A hand prosthesis needs a one-way clamp on its 1.5 mm steel pull wire. This part is the moving jaw. It must let the shoulder draw the wire and stop the fingers from pulling it back, up to 200 N, without cutting strands.

All positions are from its 4 mm pivot pin. The wire passes 9.5 mm away, at 34° to the forearm's length, and a fixed grooved anvil backs it, with its face 0.45 mm beyond the wire's centre. Steel straps above and below leave 5.3 mm for the jaw. The wire's centre runs 1.95 mm above the lower strap.

A light 4 mm coil spring closes the jaw and pushes outward at 6.7 mm toward the elbow. A release finger, 5 mm wide, comes from the outer side at 6.5 mm toward the elbow. It stops about 2 mm short of level with the pin, and by then the wire must be free.

Allow for 0.6 mm of wear and play at the wire. Sweat may get in. We build 50 a year.

Teeth would hold, but they would also cut the wire, so grip has to come from wedging. The face is an arc of 9.3 mm radius whose centre lies 1.7 mm along the wire from the pivot. That makes a wedge of 10°, and the fingers' pull rolls it tighter.

A smooth 60° vee, 1.3 mm deep, takes the wire to 0.2 mm short of its middle, and the wire still bears on its flanks. It doubles the friction to about 0.3, and 0.21 is enough to lock. The face runs on for 21° past the nip to take up wear: 1.675 × sin 21° gives the 0.60 mm, and 20° would give only 0.57 mm. It can't run on much further, because with the jaw lifted its corner clears the release finger by about 0.3 mm. With a radius of 9.5 mm, level with the wire's centre, the face would land on the anvil's after 0.45 mm of wear, which with 0.1 mm of play in their two pin bores makes 0.55 mm. At 9.3 mm, with the vee's bottom at 8 mm, the gap is 0.65 mm.

The pinch is about 200 ÷ (0.18 + 0.15) = 610 N, from the wedge and an assumed friction of 0.15 on the anvil, half of the vee's. On a 4 mm pin through 5 mm of plate that is about 30 MPa.

The outline is cut from 5 mm stainless 420, which can be hardened so that the strands don't print into it. The 4.1 mm pivot is drilled and the vee milled. One short tail takes the spring on its inner side and the release finger on its outer side.

The model, in OpenSCAD:

```openscad
/* Lock jaw.

The origin lies on the pivot's axis at the jaw's underside, 0.15 mm above the lower strap. x points to the elbow and y to the inner side.
WIRE_Z and JAW_Z are heights from the elbow's axis; only their difference counts here. */

$fn = 180;

WIRE_D = 1.5;
WIRE_Z = -11;
JAW_R = 9.5; // to the wire's centre
JAW_FACE_R = 9.3; // cut back, so that the face clears the anvil's through 0.6 of wear and play
JAW_RISE = 10;
JAW_T = 5;
JAW_Z = -12.8;
JAW_HUB_R = 4.2;
JAW_BORE = 4.1;
// degrees from the nip; the smooth vee doubles the friction, to 0.3, and 0.21 locks the jaw
JAW_FACE = [-26, 21];
JAW_VEE = 60;
JAW_TAIL = [[0, -1.5], [5.5, -5.1, 1], [8.2, -5.1, 1], [9, -1.2]];
FERRULE_ANGLE = 34;
eps = 0.01;

function polar(radius, angle) = radius * [cos(angle), sin(angle)];

function unit(v) = v / norm(v);

function xy(corner) = [corner[0], corner[1]];

function arc(centre, radius, start, end) =
    let (steps = ceil((end - start) * $fn / 360))
    [for (i = [0:steps]) centre + polar(radius, start + (end - start) * i / steps)];

// The arc that rounds a convex corner between its neighbours, counterclockwise
function rounded(before, corner, after, radius) =
    let (
        u = unit(before - corner),
        v = unit(after - corner),
        middle = unit(u + v),
        half = acos(u * middle),
        angle = atan2(-middle[1], -middle[0])
    )
    arc(corner + middle * radius / sin(half), radius, angle - 90 + half, angle + 90 - half);

// A flat shape through corners [x, y], which are rounded where a radius follows.
module outline(corners) {
    n = len(corners);
    polygon([
        for (i = [0:n - 1])
            let (c = corners[i])
            each len(c) > 2
                ? rounded(xy(corners[(i + n - 1) % n]), xy(c), xy(corners[(i + 1) % n]), c[2])
                : [c]
    ]);
}

// of its face, seen from the pivot
JAW_CENTRE = polar(JAW_R * tan(JAW_RISE), -FERRULE_ANGLE);
NIP_ANGLE = -90 - FERRULE_ANGLE;

module jaw_outline() {
    first = NIP_ANGLE + JAW_FACE[0];
    last = NIP_ANGLE + JAW_FACE[1];
    offset(r = -0.6) offset(delta = 0.6) {
        circle(JAW_HUB_R);
        polygon([[0, 0], each arc(JAW_CENTRE, JAW_FACE_R, first, last), JAW_CENTRE]);
        outline([each JAW_TAIL, [0, JAW_TAIL[3][1]]]);
    }
}

// Depth and half width of the jaw's groove, measured at the wire's centre.
depth = WIRE_D / 2 / sin(JAW_VEE / 2);
half = depth * tan(JAW_VEE / 2);

module jaw_vee() {
    level = WIRE_Z - JAW_Z;
    first = NIP_ANGLE + JAW_FACE[0] - 15;
    last = NIP_ANGLE + JAW_FACE[1] + 5;
    translate([JAW_CENTRE[0], JAW_CENTRE[1], level])
        rotate([0, 0, first])
            rotate_extrude(angle = last - first)
                polygon([[JAW_R - depth, 0], [JAW_R + depth, -2 * half], [JAW_R + depth, 2 * half]]);
}

// A cam cleat without teeth. Its groove meets the wire ahead of its pivot, so that the fingers' pull rolls it tighter and the shoulder's passes
module lock_jaw() {
    difference() {
        linear_extrude(JAW_T) jaw_outline();
        translate([0, 0, -eps]) cylinder(d = JAW_BORE, h = JAW_T + 2 * eps);
        jaw_vee();
    }
}

lock_jaw();
```
